A robot arm stands on a welded steel frame, whose square tubes rest on foot plates. This piece ties a tube's side to the plate beneath it.

- It lies on the foot plate and is welded to the tube's side, which is the datum.
- At two of its four places on the frame, two M20 studs rise from the plate, 72 mm apart and 44 mm from the tube. Their nuts press on this piece and need room for a socket.
- A 10 mm gusset, reaching 66 mm out from the tube, is welded on top, midway between the studs.
- There the plate offers 175 mm along the tube and 158 mm out from it. At the other two it ends 12 mm out, and there are no studs.
- If the arm overruns, one foot is lifted with up to 20 kN.
- Indoors, painted with the frame. 1,600 a year.

The nuts hold this piece down while the tube pulls it up, so it bends along the weld. I take it as a plain plate and leave the gusset's help as reserve. The moment is 20 kN × 44 mm = 0.88 kN m. At 126 mm long and 25 thick the section modulus is 13,100 mm³, which gives 67 MPa. S235 carries that and welds without preheating at this thickness.

It is flame-cut as a rectangle of 126 × 80 mm and drilled 22 mm for the studs, so the frame can shift a little as it is welded. The 80 mm depth carries the whole foot of the gusset and leaves 25 mm of metal beyond each hole; at the ends it is 16 mm. An M20 nut's corners stay about 14 mm from the gusset, enough for the weld and a thin-walled socket.

The part in build123d (millimetres):

```python
"""Lug. The origin is the middle of its underside, with Z up; the tube's side is at y = 40."""

import math
from typing import NamedTuple
from build123d import *

PITCH = {3: 0.5, 4: 0.7, 5: 0.8, 6: 1, 8: 1.25, 10: 1.5, 12: 1.75, 16: 2, 20: 2.5, 24: 3}
CLEARANCE = {3: 3.4, 4: 4.5, 5: 5.5, 6: 6.6, 8: 9, 10: 11, 12: 13.5, 16: 17.5, 20: 22}
WAYS = {"+X": (1, 0, 0), "-X": (-1, 0, 0), "+Y": (0, 1, 0), "-Y": (0, -1, 0), "+Z": (0, 0, 1), "-Z": (0, 0, -1)}
ABOVE = (Align.CENTER, Align.CENTER, Align.MIN)
BELOW = (Align.CENTER, Align.CENTER, Align.MAX)


def facing(way, x=0, y=0, z=0):
    """The plane through a point that looks along an axis. Its own x is X, or Y on planes that look along X."""
    return Plane((x, y, z), x_dir=(0, 1, 0) if way[1] == "X" else (1, 0, 0), z_dir=WAYS[way])


def corners(u, v):
    return [(u, v), (-u, v), (-u, -v), (u, -v)]


def outline(points, radius=0):
    """A face through corners (u, v), rounded by radius, or (u, v, radius of their own); a negative one is a chamfer."""
    ends = []
    for before, corner, after in zip(points[-1:] + points[:-1], points, points[1:] + points[:1]):
        r, at = corner[2] if len(corner) > 2 else radius, Vector(corner[:2])
        back, on = (Vector(before[:2]) - at).normalized(), (Vector(after[:2]) - at).normalized()
        half = math.radians(back.get_angle(on)) / 2
        run = r / math.tan(half) if r > 0 else -r
        ends.append((at + back * run, at + (back + on).normalized() * (r / math.sin(half) - r) if r > 0 else None, at + on * run))
    edges = []
    for (start, middle, end), following in zip(ends, ends[1:] + ends[:1]):
        if middle is not None:
            edges.append(Edge.make_three_point_arc(start, middle, end))
        elif start != end:
            edges.append(Edge.make_line(start, end))
        if (following[0] - end).length > 1e-6:
            edges.append(Edge.make_line(end, following[0]))
    return Face(Wire(edges))


def slab(plane, points, height, radius=0, taper=0, mode=Mode.ADD):
    """Extrudes an outline from a plane."""
    face = outline(points, radius)
    extrude(plane * (face if face.normal_at().Z > 0 else outline(points[::-1], radius)), height, taper=taper, mode=mode)


def post(plane, d, height, mode=Mode.ADD, at=((0, 0),)):
    """Cylinders that stand on a plane, or hang under it if the height is negative."""
    with Locations(plane), Locations(*at):
        Cylinder(d / 2, abs(height), align=ABOVE if height > 0 else BELOW, mode=mode)


class Holes(NamedTuple):
    """Holes under the plane: "plain", "pocket" (flat floor), "reamed", "tapped" (blind) or "threaded" (through). sink: a counterbore (d, depth)."""
    face: Plane
    at: list
    d: float
    depth: float
    kind: str = "plain"
    sink: tuple = None
    fine: float = None

    @property
    def pitch(self):
        return self.fine or PITCH[self.d]

    @property
    def core(self):
        return math.ceil((self.d - self.pitch) * 10 - 0.01) / 10

    @property
    def drilled(self):
        return self.depth + 3 * self.pitch if self.kind == "tapped" else self.depth

    def cutters(self):
        with BuildPart() as hole:
            post(Plane.XY, self.d, -self.depth)
            if self.kind == "tapped":
                post(Plane.XY, self.core, -self.drilled)
            if self.sink:
                post(Plane.XY, self.sink[0], -self.sink[1])
        return [self.face.location * Pos(*at) * hole.solid() for at in self.at]

    def cut(self):
        add(self.cutters(), mode=Mode.SUBTRACT)

    def seats(self):
        """Where the screws' heads bear."""
        return [self.face.location * Pos(u, v, -self.sink[1] if self.sink else 0) for u, v in self.at]

    def threads(self):
        spot = lambda u, v, z: [round(c, 3) for c in self.face.from_local_coords((u, v, z))]
        return [{"male": False, "d": self.d, "pitch": self.pitch, "from": spot(u, v, 0), "to": spot(u, v, -self.depth)} for u, v in self.at if self.kind in ("tapped", "threaded")]


LUG = (126, 80, 25)
LUG_HOLES = [(-36, -4), (36, -4)]
LUG_DRILLING = Holes(facing("+Z", z=LUG[2]), LUG_HOLES, CLEARANCE[20], LUG[2])
LUG_OUTLINE = corners(LUG[0] / 2, LUG[1] / 2)
points = LUG_OUTLINE
thickness = LUG[2]
holes = LUG_DRILLING

with BuildPart() as plate:
    slab(Plane.XY, points, thickness)
    if holes:
        holes.cut()

result = plate.part
```
